This clear front and housing of a robotic mower's right headlight, as seen from the front, sits in a curved plastic wall 3 mm thick, out in sun, hose water and knocks; 20,000 a year. From the lamp's middle, across and up, the opening's corners are (−38, 7), (−27, −7.5), (40, −7.5) and (30.5, 7), with radii of 1.5, 2, 1 and 14 mm. Its slanting end toward the mower's middle is bevelled from outside, about 3 mm wide; the bevel's foot lies 1.5 to 2.2 mm below the wall's surface. Behind it stands a 52 × 12 mm board with four LEDs, drawing under 1 W, held by 2.2 mm screws at ±21; its front face is about 18 mm behind the wall's outer face. A flat cover, 1.5 mm thick, closes the lamp from the rear, its back 6.5 mm behind the board's front. The cover's corners are (−39.5, 7.8), (−27.5, −8.3), (41.5, −8.3) and (31, 7.8), with radii of 2, 3, 2 and 15 mm.

Making lens and housing in one removes a joint that could leak. Polycarbonate is clear and survives knocks, so it serves for both, but only in a UV-stabilised grade: plain polycarbonate yellows and grows brittle in the sun.

The front follows the wall's curve and fills the opening with 0.2 mm of gap all round. It lies 1 mm below the surface, so a scrape along the wall meets the wall first. Only at the bevelled end does its edge stand bare, 0.5 to 1.2 mm above the bevel's foot, and a twig or stone that slides outward can catch it there. Behind the wall a flange, about 1.9 mm thick, reaches 3 mm beyond the opening; it is bonded there, and a push from outside pulls on the glue alone, so the bond has to be sound.

A wall about 2 mm thick runs back from the flange and surrounds the board. Its rear edge has a rebate 1.5 mm deep, with 0.1 mm of play, in which the cover is bonded flush.

Two bosses at ±21 carry the board. Since the front curves away, one is longer than the other, and its screw hole is deeper: 14 against 6.5 mm.

The part in CadQuery (millimetres):

```python
"""Right lens. Lens and housing in one; the cover is bonded into the rebate of its wall.

x runs across from the mower's middle, y rearward from its drive axle, z up from the lawn; the lamp's middle is at x = 118, z = 168.
"""

import math
import cadquery as cq

WALL = 3
DRAFT = 1
TINY_BOSS_D = 5
TINY_PILOT_D = 1.7
SKIN_STEP = 38
SKIN_ROWS = [
    [(-184, 100), (-182, 125), (-180, 150), (-177, 176), (-174, 189), (-161, 195), (-120, 212), (-70, 231), (-10, 244), (60, 246), (140, 245), (220, 241), (300, 231), (370, 216), (425, 194), (458, 160), (474, 100)],
    [(-183, 100), (-181, 125), (-179, 150), (-176, 176), (-173, 189), (-160, 195), (-119, 212), (-69, 231), (-10, 244), (60, 246), (140, 245), (220, 241), (300, 231), (370, 216), (425, 194), (458, 160), (474, 100)],
    [(-180, 100), (-178, 125), (-176, 150), (-173, 176), (-170, 189), (-157, 194), (-116, 210), (-67, 229), (-9, 242), (60, 245), (140, 244), (220, 239), (300, 229), (370, 215), (424, 193), (457, 159), (473, 100)],
    [(-175, 100), (-173, 125), (-171, 150), (-168, 176), (-165, 189), (-152, 194), (-112, 208), (-64, 224), (-8, 236), (60, 240), (140, 238), (220, 233), (299, 224), (368, 211), (421, 190), (454, 157), (470, 100)],
    [(-167, 100), (-165, 125), (-163, 150), (-160, 175), (-156, 189), (-143, 194), (-106, 209), (-60, 225), (-6, 234), (60, 236), (140, 232), (220, 226), (297, 217), (364, 205), (414, 186), (446, 154), (464, 100)],
    [(-158, 100), (-156, 125), (-154, 149), (-149, 171), (-140, 188), (-124, 204), (-97, 221), (-56, 235), (-5, 239), (60, 237), (140, 230), (220, 221), (294, 211), (355, 198), (400, 180), (431, 150), (452, 100)],
    [(-146, 100), (-144, 125), (-142, 148), (-137, 168), (-129, 185), (-115, 201), (-90, 218), (-52, 230), (-4, 235), (58, 233), (138, 223), (216, 208), (286, 194), (340, 180), (380, 163), (410, 138), (434, 100)],
]
HOOD_GAP = 0.5
BODY_OUT = WALL + HOOD_GAP  # depths under the skin
BODY_IN = BODY_OUT + WALL
LAMP = [(80, 175, 1.5), (91, 160.5, 2), (158, 160.5, 1), (148.5, 175, 14)]  # right one (x, z)
LAMP_X = 118
LAMP_Z = 168
LAMP_BOARD_Y = -147
LAMP_SCREW = 21
LAMP_COVER, LAMP_BACK, COVER_T = [(-39.5, 7.8, 2), (-27.5, -8.3, 3), (41.5, -8.3, 2), (31, 7.8, 15)], -140.5, 1.5  # about the lamp's middle


def slope(degrees):
    return math.tan(math.radians(degrees))


def contour(corners, inset, y):
    """A closed outline at y through corners (x, z, radius), moved inward by inset."""
    bends = []
    for a, b, c in zip(corners[-1:] + corners[:-1], corners, corners[1:] + corners[:1]):
        u = cq.Vector(b[0] - a[0], 0, b[1] - a[1]).normalized()
        v = cq.Vector(c[0] - b[0], 0, c[1] - b[1]).normalized()
        half = u.getAngle(v) / 2
        inward = cq.Vector(-u.z - v.z, 0, u.x + v.x).normalized()
        corner = cq.Vector(b[0], y, b[1]) + inward * (inset / math.cos(half))
        r = b[2] - inset
        run = r * math.tan(half)
        bends.append((corner - u * run, corner + inward * (r * (1 / math.cos(half) - 1)), corner + v * run))
    edges = []
    for bend, following in zip(bends, bends[1:] + bends[:1]):
        edges.append(cq.Edge.makeThreePointArc(*bend))
        edges.append(cq.Edge.makeLine(bend[2], following[0]))
    return cq.Wire.assembleEdges(edges)


def prism(corners, y0, y1, draft=0, inset=0):
    """An outline carried from y0 to y1; it narrows toward y1 by the draft."""
    start = contour(corners, inset, y0)
    if not draft:
        solid = cq.Solid.extrudeLinear(start, [], cq.Vector(0, y1 - y0, 0))
    else:
        end = contour(corners, inset + abs(y1 - y0) * slope(draft), y1)
        solid = cq.Solid.makeLoft([start, end], True)
    return cq.Workplane(obj=solid)


def turned(place, profile):
    """A profile of corners (r, y) revolved about the line along y through place."""
    return cq.Workplane("XY", origin=place).polyline(profile).close().revolve(360, (0, 0, 0), (0, 1, 0))


def peg(place, d, y0, y1, draft=0):
    """A round of diameter d at y0, which narrows toward y1 by the draft."""
    return turned(place, [(0, y0), (d / 2, y0), (d / 2 - abs(y1 - y0) * slope(draft), y1), (0, y1)])


def pilot(place, d, y0, y1):
    """A cored hole from its mouth at y0, with a lead-in."""
    lead = math.copysign(0.5, y1 - y0)
    return turned(place, [(0, y0), (d / 2 + 0.5, y0), (d / 2, y0 + lead), (d / 2 - abs(y1 - y0) * slope(0.52), y1), (0, y1)])


def bspline(poles):
    """The uniform cubic B-spline of these poles, drawn through its knots."""
    knots = [
        poles[0],
        (poles[1] * 3 + poles[2] * 7 + poles[3] * 2) * (1 / 12),
        *((a + b * 4 + c) * (1 / 6) for a, b, c in zip(poles[2:], poles[3:], poles[4:-2])),
        (poles[-2] * 3 + poles[-3] * 7 + poles[-4] * 2) * (1 / 12),
        poles[-1],
    ]
    return cq.Edge.makeSpline(
        knots,
        tangents=[(poles[1] - poles[0]) * 3, (poles[-1] - poles[-2]) * 3],
        parameters=[float(i) for i in range(len(knots))],
        scale=False,
    )


def skin(depth):
    """All that lies more than depth under the surface that SKIN_ROWS shape; the outer face of the lamp's curved wall lies BODY_OUT under it."""
    rows = SKIN_ROWS[:0:-1] + SKIN_ROWS
    sections = []
    for i, row in enumerate(rows):
        x, left, right = (i - len(SKIN_ROWS) + 1) * SKIN_STEP, max(i - 1, 0), min(i + 1, len(rows) - 1)
        poles = []
        for k, point in enumerate(row):
            along = sum(((cq.Vector(b) - cq.Vector(a)).normalized() for a, b in zip(row[max(k - 1, 0):k + 1], row[max(k - 1, 0) + 1:k + 2])), cq.Vector()).normalized()
            inward = cq.Vector(along.y, -along.x)
            lean = (cq.Vector(rows[right][k]) - cq.Vector(rows[left][k])).dot(inward) / (SKIN_STEP * (right - left))
            moved = cq.Vector(point) + inward * (depth * math.hypot(1, lean))
            poles.append(cq.Vector(x, moved.x, moved.y))
        below = [poles[-1], cq.Vector(x, 490, 20), cq.Vector(x, -192, 20), poles[0]]
        sections.append(cq.Wire.assembleEdges([bspline(poles), *(cq.Edge.makeLine(a, b) for a, b in zip(below, below[1:]))]))
    return cq.Workplane(obj=cq.Solid.makeLoft(sections))


screws = [(LAMP_X + x, 0, LAMP_Z) for x in (-LAMP_SCREW, LAMP_SCREW)]

face = skin(BODY_OUT + 1).intersect(prism(LAMP, -130, -200, 0, 0.2))

wall = (
    prism(LAMP_COVER, LAMP_BACK, -180, -0.6, -1.3)
    .cut(prism(LAMP_COVER, LAMP_BACK, -181, 0.6, 0.8))
    .cut(prism(LAMP_COVER, LAMP_BACK, LAMP_BACK - COVER_T, 0, -0.1))
    .translate((LAMP_X, 0, LAMP_Z))
)

behind = skin(BODY_IN + 2).cut(wall)
for place in screws:
    behind = behind.cut(peg(place, TINY_BOSS_D, LAMP_BOARD_Y, -190, -DRAFT))

lens = (
    skin(BODY_IN + 0.1)
    .intersect(prism(LAMP, -125, -200, 0, -3))
    .union(face)
    .cut(behind)
)
for place, depth in zip(screws, (14, 6.5)):
    lens = lens.cut(pilot(place, TINY_PILOT_D, LAMP_BOARD_Y, LAMP_BOARD_Y - depth))

result = lens
```
